On a 40 mm sleeve that turns at up to 1,200 rpm in a robot's drive, two 40 x 52 x 7 ball bearings stand with their outer faces 40 mm apart, and their inner rings are clamped together through the piece wanted here. From the rear bearing's outer face, a loose key, 4 mm wide and flat on top, lies in a slot in the sleeve from 13 to 33 mm, its top 0.2 mm below the surface, and must not climb out. A fixed ring with a 48.5 mm bore surrounds the space and is as long as the gap between the bearings. The robot is built 300 times a year.

Two jobs fall to one plain ring: it sets the distance between the inner rings, and it is the lid over the key.

The bearings leave 40 − 2 x 7 = 26 mm. I hold that length to ±0.03 mm, because a difference from the fixed ring outside would press the balls sideways once the stack is clamped. A bore of 40.1 mm slides over the sleeve by hand and leaves the key only 0.15 mm to rise before the edges of its flat top meet the ring, so it needs no screw of its own.

The outside is 43.5 mm. That gives a 1.7 mm wall, keeps the faces on the inner rings and leaves 2.5 mm to the fixed ring.

I turn it from free-cutting steel bar and face both ends. Edges are broken by 0.3 mm so that no burr holds a bearing off its face.

The part in OpenSCAD (millimetres):

```openscad
// Z inner spacer. z = 0 is its rear end, 7 mm in front of the rear bearing's outer face.

$fn = 96;

B6808 = [40, 52, 7];
SLEEVE_SHOULDER = 43.5;
SLEEVE_SEAT = 40;

Z_SPACER_L = SLEEVE_SEAT - 2 * B6808[2];

// A ring with broken edges.
module tube(outer, bore, length, edge = 0.3) {
    rotate_extrude()
        polygon([
            [outer / 2 - edge, 0],
            [outer / 2, edge],
            [outer / 2, length - edge],
            [outer / 2 - edge, length],
            [bore / 2 + edge, length],
            [bore / 2, length - edge],
            [bore / 2, edge],
            [bore / 2 + edge, 0]
        ]);
}

tube(SLEEVE_SHOULDER, B6808[0] + 0.1, Z_SPACER_L);
```
